Three of these hold up the column of a small eighteenth-century-style table, so 900 are needed a year. Measure heights from the floor and distances from the column's axis.

1. The column has a flat 27.5 mm out, from 134 to 212 high and 32.7 wide. In it is a dovetail socket, open below: 20 wide at its floor, 12 deep, 14 degree flanks, with a round upper end at 206. The column's weight rests there.
2. A steel tie plate passes under the joint, upper face at 140. Its arm is 13 wide and ends round at 51.5. A 4 x 25 screw goes up through it at 45. A standing person should not see the plate.
3. The foot takes 155 N from the floor, about 254 out, when somebody leans on the table.
4. The toe reaches between 250 and 300 out.
5. The tipped table top hangs down to 339 high; stay below it.

A curved wooden leg is weakest where the grain runs out, so this one is cut from a mahogany plank with the grain along its slope. It falls from a rounded knee to a thin ankle and a raised toe on a pad 10 mm high and 32 wide, ending 278 mm out. At the ankle, about 23 by 22 mm, 155 N on an 85 mm lever gives some 10 MPa.

The root is 32 mm thick and carries a dovetail with 0.1 mm of room for glue. The tail stops 0.5 mm short of the socket's floor, so that the shoulder seats first.

Underneath, a housing 14 mm wide and 6 deep holds the tie plate; a 3 mm pilot 23 deep takes its screw in the leg's body, 17.5 mm beyond the shoulder.

A router shapes the leg from both sides, so no surface is undercut. The dovetail and housing follow in two more settings.

CAD program (CadQuery, mm):

```python
"""Leg."""

import cadquery as cq

base_z = 134
root_h = 78
flat_r = 27.5
leg_t = 32
tail_w, tail_depth, tail_flank, tail_h = 20, 12, 14, 72  # sliding dovetail
tail_gap, tail_relief = 0.1, 0.5  # room for glue; the tail stops short of the socket's floor so that the shoulders seat
pad_h, heel_x, heel_w, ball_x, toe_x = 10, 198, 25.5, 254, 278
spider_screw_r = 45
housing_w = 14
housing_depth = 6
spider_pilot = (3, 23)
leg_underside = [(flat_r, base_z), (32, base_z), (52, 134, -12), (59, 124, 40), (80, 134, -24), (98, 125, -21), (152, 46), (heel_x, pad_h, 96)]
leg_rows = [((flat_r, 120), (flat_r, 222), 32, 1.5), ((42, 119), (42, 205), 32, 2), ((55, 118), (57, 197), 32, 4), ((68, 118), (76, 193.5), 31.8, 9), ((79, 118), (97, 189), 31.5, 13),
            ((88, 116), (116, 178.5), 31, 15), ((94, 112), (131, 164), 30.5, 16), ((100, 105), (144, 142), 29.5, 16), ((110, 92), (153, 115), 28, 15), ((123, 73), (161, 89), 26.5, 14),
            ((138, 50), (169, 66), 24.5, 13), ((155, 29), (179, 48), 23, 12), ((176, 12), (192, 39), 22.5, 12), ((201, 4), (209, 37.5), 24, 14), ((221, 2), (228, 42), 27.5, 18),
            ((235, 2), (246, 44), 29.5, 21), ((242, 1), (262, 37.5), 30, 22), ((246, -1), (273, 23), 30, 23), ((248, -4), (277, 5), 29.5, 24)]


def outlined(points):
    shape = cq.Workplane("XZ").moveTo(*points[0])
    for x, z, *radius in points[1:]:
        shape = shape.radiusArc((x, z), -radius[0]) if radius else shape.lineTo(x, z)
    return shape.close()


def dovetail(gap=0):
    """The tail stands on the leg's shoulder; its round upper end seats in the socket."""
    return (
        cq.Workplane("YZ", origin=(flat_r - tail_depth, 0, 0))
        .slot2D(2 * tail_h, tail_w - gap, 90)
        .extrude(tail_depth, taper=tail_flank)
        .intersect(cq.Workplane().box(4 * flat_r, 2 * leg_t, 2 * tail_h, centered=(True, True, False)))
    )


# The edges under the shin are drawn sharp and eased in sanding
sections = []
for under, crest, width, rise in leg_rows:
    up = cq.Vector(crest[0] - under[0], 0, crest[1] - under[1])
    half, h = width / 2, up.Length
    section = (
        cq.Workplane(cq.Plane(origin=(under[0], 0, under[1]), xDir=(0, 1, 0), normal=(up.z, 0, -up.x)))
        .moveTo(-half, 0)
        .lineTo(half, 0)
        .lineTo(half, h - rise)
        .bezier([(half, h + rise / 3), (-half, h + rise / 3), (-half, h - rise)], includeCurrent=True)
        .close()
    )
    sections.append(section.val())
leg = cq.Workplane(obj=cq.Solid.makeLoft(sections))
leg = leg.intersect(
    outlined([*leg_underside, (2 * toe_x, pad_h), (2 * toe_x, base_z + root_h), (flat_r, base_z + root_h)])
    .extrude(leg_t, both=True)
)

pad = (
    cq.Workplane()
    .moveTo(heel_x, -heel_w / 2)
    .spline([(ball_x, -leg_t / 2)], tangents=[(1, -0.07), (1, 0)], includeCurrent=True)
    .ellipseArc(toe_x - ball_x, leg_t / 2, -90, 0)
    .ellipseArc(toe_x - ball_x, leg_t / 2, 0, 90)
    .spline([(heel_x, heel_w / 2)], tangents=[(-1, 0), (-1, -0.07)], includeCurrent=True)
    .close()
    .extrude(pad_h)
)
leg = leg.union(pad).union(dovetail(tail_gap).translate((0, 0, base_z)))
leg = leg.cut(
    cq.Workplane(origin=(0, 0, base_z)).box(2 * (flat_r - tail_depth + tail_relief), 2 * leg_t, 4 * tail_h)
)

# housing for the spider
housing = (
    cq.Workplane(origin=(0, 0, base_z - housing_depth))
    .slot2D(2 * spider_screw_r + housing_w, housing_w)
    .extrude(2 * housing_depth)
    .union(cq.Workplane(origin=(0, 0, base_z)).box(2 * flat_r, leg_t, 2 * housing_depth))
)
pilot = (
    cq.Workplane(origin=(spider_screw_r, 0, base_z + housing_depth))
    .circle(spider_pilot[0] / 2)
    .extrude(spider_pilot[1])
)
leg = leg.cut(housing).cut(pilot)

result = leg
```
